- Job: carry a steel air nozzle that lifts small wafers, up to 0.22 kg, and bring it dry air at 5 bar.
- Outside diameter 20 mm, set by the catalogue size. Height up to 29 mm from the rim plane, which is the datum.
- Nozzle: 9 mm disc on a 5 mm shoulder, seated 2.3 mm behind the rim; pilot 3.47 × 1 mm; M3 stem ending 5 mm past the seat. Its slit has a throat of 2.8 mm² and takes air just outside the shoulder.
- Air enters at the back's centre or from either of two opposite sides, as the user chooses. Fittings and plugs are M5 with 4 mm studs; fitting barrels 8.6 mm, plug heads 8 mm wide and 2.5 mm high.
- Closed side ports may stand 1.5 mm beyond the radius. A closed back port must lie below the back.
- Mounting: three M3 screws on a 15 mm circle.
- Quantity: 1,600 a year.

Three screws and two opposite ports decide the height. However the pattern is turned, one M3 hole stands over a port. With 6 mm of full thread, its drill point ends 8.6 mm below the back; at 26 mm high, nearly 4 mm of metal remains above the port's counterbore.

Aluminium 6061-T6 is light and cuts cleanly. The body is turned from bar, ported on the mill, tumbled, faced last and anodised.

The side ports meet in one cross bore, which the axial port joins, so any of the three can be the inlet. Four 1.4 mm holes lead from there to a ring groove round the nozzle's seat. Their 6.2 mm² is about twice the slit's throat.

Side counterbores 2.5 mm deep leave the plug heads 0.7 mm outside the radius. The back's is 3 mm deep, so its plug lies 0.5 mm under. That costs wall: 1 mm either side of each M3 thread, and less at the mouths.

The model, in OpenSCAD:

```openscad
// Body 20.

$fn = 96;
eps = 0.01;

// Threads: d, pitch, drill, mouth (diameter of the 90 deg lead-in)
M3 = [3, 0.5, 2.5, 3.5];  // ISO 261
M5 = [5, 0.8, 4.2, 5.2];
TAP_LEAD = 2;  // in pitches: a form E tap's lead beyond the full thread
TAP_ROOM = 1.5;  // in pitches: the core hole beyond the tap's tip
EDGE = 0.4;  // chamfer on the body's outer edges
LEAD_IN = 0.3;  // chamfer on counterbores and pilots
DRILL_POINT = 118;  // degrees

// The deflector's seat in the body
floor_z = 2.3;  // depth of the recess
pilot_d = 3.5;  // bore that centres the deflector, H7 after anodising
pilot_depth = 1.2;
groove_d = 6.5;  // middle of the ring groove under the deflector
groove_w = 1.5;
groove_depth = 1;
feed_d = 1.4;  // holes from the side bores to the groove
stem = M3;

// Ports in the side wall
side_z = 9;
seat_d = 9;  // counterbore
seat_depth = 2.5;

// Cup
d = 20;
h = 26;
recess_d = 16;
wall_angle = 40;  // of the recess, from the face
floor_r = 2;  // blend of floor and wall
lip_r = 1;  // blend of wall and rim
inlet = M5;  // axial port
inlet_sunk = 3;  // depth of its counterbore
side_ports = [0, 180];  // angles
feeds = [45, 135, 225, 315];  // angles of the feed holes
feed_end = 9.8;  // their depth from the working face
mount = M3;
mounts = 3;
mount_circle = 15;
mount_turn = 0;  // first mounting hole from the first side port

INLET_SEAT_D = 10;  // counterbore in the back
FULL_THREAD = 5;  // in a port; the usual studs are 4 and 5 long
BORE_PAST = 0.5;  // the three bores run so far past their crossing
MOUNT_DEPTH = 2;  // full thread in diameters

// Length of a twist drill's point
function point_length(d) = d / 2 / tan(DRILL_POINT / 2);

// How far a tap's tip goes in for this length of full thread
function tap_depth(thread, length) = length + TAP_LEAD * thread[1];

// The least depth of the core hole under it
function core_depth(thread, length) =
    round((tap_depth(thread, length) + TAP_ROOM * thread[1] + 0.05) * 10) / 10;

// Points of an arc from angle a to angle b
function arc(centre, r, a, b, steps = 12) =
    [for (i = [0 : steps]) let (t = a + (b - a) * i / steps)
        centre + r * [cos(t), sin(t)]];

// The solid of revolution of an outline of [radius, z]
module turned(outline) {
    rotate_extrude() polygon(outline);
}

// A blind hole from z = 0 downward, which ends in the drill's point
module drilled_hole(d, depth) {
    turned([[0, eps], [d / 2, eps], [d / 2, -depth], [0, -depth - point_length(d)]]);
}

// A tapped hole from z = 0 downward: lead-in, full thread, run-out, core hole and its point
module tapped_hole(thread, length, depth) {
    r = thread[0] / 2;
    core = thread[2] / 2;
    mouth = thread[3] / 2;
    turned([
        [0, eps], [mouth, eps], [mouth, 0], [r, r - mouth], [r, -length],
        [core, -tap_depth(thread, length)], [core, -depth],
        [0, -depth - point_length(thread[2])]
    ]);
}

// A flat-bottomed bore from z = 0 downward
module counterbore(d, depth, lead_in) {
    turned([
        [0, eps], [d / 2 + lead_in, eps], [d / 2 + lead_in, 0],
        [d / 2, -lead_in], [d / 2, -depth], [0, -depth]
    ]);
}

// A place on the working side of the body, with its z pointing out of the face
module from_face(angle = 0, radius = 0, z = 0) {
    rotate(angle) translate([radius, 0, z]) rotate([180, 0, 0]) children();
}

// The sealing face of a side port, with its z pointing outward
module side_seat(angle) {
    rotate(angle) translate([d / 2 - seat_depth, 0, side_z]) rotate([0, 90, 0]) children();
}

// Radius at which the recess's wall would meet its floor
floor_corner = recess_d / 2 - floor_z / tan(wall_angle);

// Thread length of a mounting hole
mount_length = MOUNT_DEPTH * mount[0];

// Drilled depth of the axial port, from its seat
inlet_depth = h - inlet_sunk - side_z + BORE_PAST;

// Drilled depth of a side bore, from its seat. The two meet as one cross bore.
side_depth = d / 2 - seat_depth + BORE_PAST;

// Drilled depth of a feed hole, from the bottom of the ring groove
feed_depth = feed_end - floor_z - groove_depth;

thread_from = floor_z + pilot_depth;

// Puck with its dished recess
module puck() {
    blend = tan(wall_angle / 2);
    turned(concat(
        [[0, floor_z]],
        arc([floor_corner - floor_r * blend, floor_z - floor_r], floor_r, 90, 90 - wall_angle),
        arc([recess_d / 2 + lip_r * blend, lip_r], lip_r, 270 - wall_angle, 270),
        [
            [d / 2 - EDGE, 0], [d / 2, EDGE],
            [d / 2, h - EDGE], [d / 2 - EDGE, h],
            [0, h]
        ]
    ));
}

difference() {
    puck();

    // Axial port
    translate([0, 0, h]) counterbore(INLET_SEAT_D, inlet_sunk, LEAD_IN);
    translate([0, 0, h - inlet_sunk]) tapped_hole(inlet, FULL_THREAD, inlet_depth);

    // Side ports, each in a counterbore, and their bores to the middle
    for (angle = side_ports)
        side_seat(angle) {
            cylinder(d = seat_d, h = seat_depth + 1);
            tapped_hole(M5, FULL_THREAD, side_depth);
        }

    // Pilot bore, and the thread for the deflector's stem, tapped through
    from_face(z = floor_z) counterbore(pilot_d, pilot_depth, LEAD_IN);
    from_face(z = thread_from)
        counterbore(stem[0], side_z - thread_from, (stem[3] - stem[0]) / 2);

    // Ring groove and its feed holes
    translate([0, 0, floor_z - eps])
        linear_extrude(groove_depth + eps)
            difference() {
                circle(d = groove_d + groove_w);
                circle(d = groove_d - groove_w);
            }
    for (a = feeds)
        from_face(a, groove_d / 2, floor_z + groove_depth) drilled_hole(feed_d, feed_depth);

    // Mounting holes in the back
    for (k = [0 : mounts - 1])
        rotate(mount_turn + 360 * k / mounts)
            translate([mount_circle / 2, 0, h])
                tapped_hole(mount, mount_length, core_depth(mount, mount_length));
}
```
